Five pivots in a robotic thumb share one removable pin, 3,000 a year in all. Each goes through a stack 17.4 mm wide between its outer faces, with 3.02 mm holes in the outer walls; bushes of 3 mm bore or link eyes turn on it in between. The thinnest outer wall is 1.45 mm. An overload presses up to 580 N sideways at each wall. Some of the pins come out through 4.6 mm holes in a rubber cover, so nothing on the outside may be wider than that. Technicians must be able to take a pin out with hand tools and put it back, and it must not work loose as the joint rocks.

A headed pin with a screw in its far end can be removed without a press. The shank is 2.99 mm across and 17.5 mm long, +0.05/0, so that the screw tightens on the pin's end in any stack up to 17.5 mm. A shank of 17.4 mm, equal to the stack, leaves no margin: a pin that comes out shorter than its stack lets the screw squeeze the joint. In a 17.4 mm stack the pin has 0.10 to 0.15 mm of end play. The head is 4.4 mm across, inside the 4.6 mm limit, and 0.8 mm high.

A smooth pin would spin with its screw. A hexagon socket for a 1.5 mm key in the head holds it. Removable thread-locking compound keeps the screw from working loose as the joint rocks. The socket and its pilot hole end 1.37 mm into the shank, inside even the thinnest wall, so the pin is solid where the load shears it.

The M2 thread at the other end is 4.6 mm deep and does pass the shear plane. The ring left round it has π/4 × (2.99² − 2²) = 3.9 mm², so 580 N gives 149 MPa.

It is turned from 420 stainless, tapped and broached, then hardened and ground as a bearing surface.

CAD program (CadQuery, mm):

```python
"""Thumb pin."""

import math

import cadquery as cq

PIN_SHANK, PIN_HEAD, PIN_HEAD_T, PIN_THREAD = 2.99, 4.4, 0.8, 4.6
PIN_KEY, PIN_SOCKET = 1.53, 1.4  # the socket in its head, for a 1.5 key to ISO 2936: across flats, depth
PIN_PILOT, PIN_PILOT_DEPTH = 1.55, 1.7  # drilled before the broach, with room for its chips
PITCH = {2: 0.4, 2.5: 0.45, 3: 0.5, 4: 0.7, 5: 0.8}
CHEEK_OUT = 8.7
END_PLAY = 0.1  # the shank outreaches its stack, so that the screw tightens on the pin's end; its length is made to +0.05/0


def tapped(size, depth):
    """A blind thread from z = 0 down, with the tap drill's run-out and point."""
    core, floor = (size - PITCH[size]) / 2, -depth - 2 * PITCH[size]
    return (
        cq.Workplane("XZ")
        .polyline([(0, 0), (0, floor - 0.6 * core), (core, floor), (core, -depth), (size / 2, -depth), (size / 2, 0)])
        .close()
        .revolve(360, (0, 0, 0), (0, 1, 0))
    )


grip = 2 * CHEEK_OUT + END_PLAY

pin = (
    cq.Workplane("XY")
    .circle(PIN_HEAD / 2)
    .extrude(-PIN_HEAD_T)
    .union(cq.Workplane("XY").circle(PIN_SHANK / 2).extrude(grip))
    .faces("<Z or >Z")
    .edges()
    .chamfer(0.2)
    .cut(tapped(2, PIN_THREAD).translate((0, 0, grip)))
)

socket = (
    cq.Workplane("XY", origin=(0, 0, -PIN_HEAD_T))
    .polygon(6, PIN_KEY / math.cos(math.pi / 6))
    .extrude(PIN_SOCKET)
)

r, floor = PIN_PILOT / 2, PIN_PILOT_DEPTH - PIN_HEAD_T
pilot = (
    cq.Workplane("XZ")
    .polyline([(0, -PIN_HEAD_T), (r, -PIN_HEAD_T), (r, floor), (0, floor + 0.6 * r)])
    .close()
    .revolve(360, (0, 0, 0), (0, 1, 0))
)

result = pin.cut(socket).cut(pilot)
```
